- Job: carry the foot of a camera mast inside a carrier's side pod, under a thin deck that can't take the load.
- Datum: p outward from the face of the inner rail, v along the pod from its middle.
- It can be fixed to two 25 mm square steel tubes: the rail at p = 0, and a slanting tube whose inner face runs from (301, 354) to (215, 450).
- Four threaded bosses with 12 mm shanks stand in it, at (84, 434), (112, 434), (81, 364) and (115, 364).
- A grommet for a 22 mm hole, with the mast's cable, sits at (98, 392).
- An 8 mm boss of the deck comes down at (9, 420) and must pass.
- Load: a branch pushes the mast's head sideways with 150 N, 714 mm above. That is 107 Nm, tilting the foot toward either tube.
- 200 a year.

The shortest way to hold a tilting foot is a flat plate welded from tube to tube, working as a beam. It runs from v = 354 to 450, just wide enough to take all four bosses, and its outer edge is cut to the slanting tube. It is 301 mm long on one side and 215 on the other.

The 107 Nm enters at p = 98 of a mean span of 258 mm, so the longer side takes 107 x 160/258 = 66 Nm. Across two boss holes, 71 mm of the 96 mm width is left. At 5 mm thick that is 297 mm3 and 224 MPa, 1.6 times below the yield of S355. At 4 mm it would be 350 MPa, with nothing in hand.

Laser cutting gives the outline and all six holes at once: 12.3 mm for the bosses, 22 mm for the grommet and 10 mm to clear the deck's boss. No folds are needed.

The part in CadQuery (millimetres):

```python
"""Mast bearer. Carries the mast from the top rail to the pod's diagonal, under the deck"""

from math import radians, sin, tan
import cadquery as cq

TUBE = 25
BASKET_X = 345
TOP_END = 726
POD_X, POD_WIDTH, POD_ANGLE = BASKET_X + TUBE, 327, 42
LEDGE_T = 3
GASKET_FITTED = 4
SEAM_V = 180
POD_MIDDLE = (POD_WIDTH - TUBE) / 2
DECK_BOSS, FOOT_BOSS = (4, 10, 8, GASKET_FITTED, 10), (6, 14, 12, GASKET_FITTED + LEDGE_T, 15)  # thread, head, shank, height of the head, length
BEARER_V = (354, 450)
BEARER_T = 5
BEARER_HOLE_D = 22
MAST_X = 468
MAST_Y = -412
FOOT_SCREWS = ((-14, -22), (14, -22), (-17, 48), (17, 48))
MAST_CABLE_Y = 20


def sind(angle):
    return sin(radians(angle))


def tand(angle):
    return tan(radians(angle))


def pod_edge(p, inset):
    """The v of a line that runs so far inside the pod's slanted edge."""
    return TOP_END - p / tand(POD_ANGLE) - inset / sind(POD_ANGLE)


FOOT_IN_POD = (MAST_X - POD_X, -MAST_Y)
DECK_SCREWS = [(p, SEAM_V + 8) for p in (45, POD_MIDDLE, 2 * POD_MIDDLE - 45)] + [(9, 420), (2 * POD_MIDDLE - 9, 300)] + [(p, pod_edge(p, TUBE + 9)) for p in (25, 165)]


def shifted(points, at, flip=1):
    return [(at[0] + x, at[1] + flip * y) for x, y in points]


reach = [(TOP_END - v - TUBE / sind(POD_ANGLE)) * tand(POD_ANGLE) for v in BEARER_V]
bearer = (
    cq.Workplane("XY")
    .polyline([(0, BEARER_V[0]), *zip(reach, BEARER_V), (0, BEARER_V[1])])
    .close()
    .extrude(BEARER_T / 2, both=True)
    .faces(">Z")
    .workplane(origin=(0, 0, 0))
    .pushPoints(shifted(FOOT_SCREWS, FOOT_IN_POD, -1))
    .hole(FOOT_BOSS[2] + 0.3)
    .pushPoints(shifted([(0, MAST_CABLE_Y)], FOOT_IN_POD, -1))
    .hole(BEARER_HOLE_D)
    .pushPoints([at for at in DECK_SCREWS if BEARER_V[0] < at[1] < BEARER_V[1]])
    .hole(DECK_BOSS[1])
)

result = bearer
```
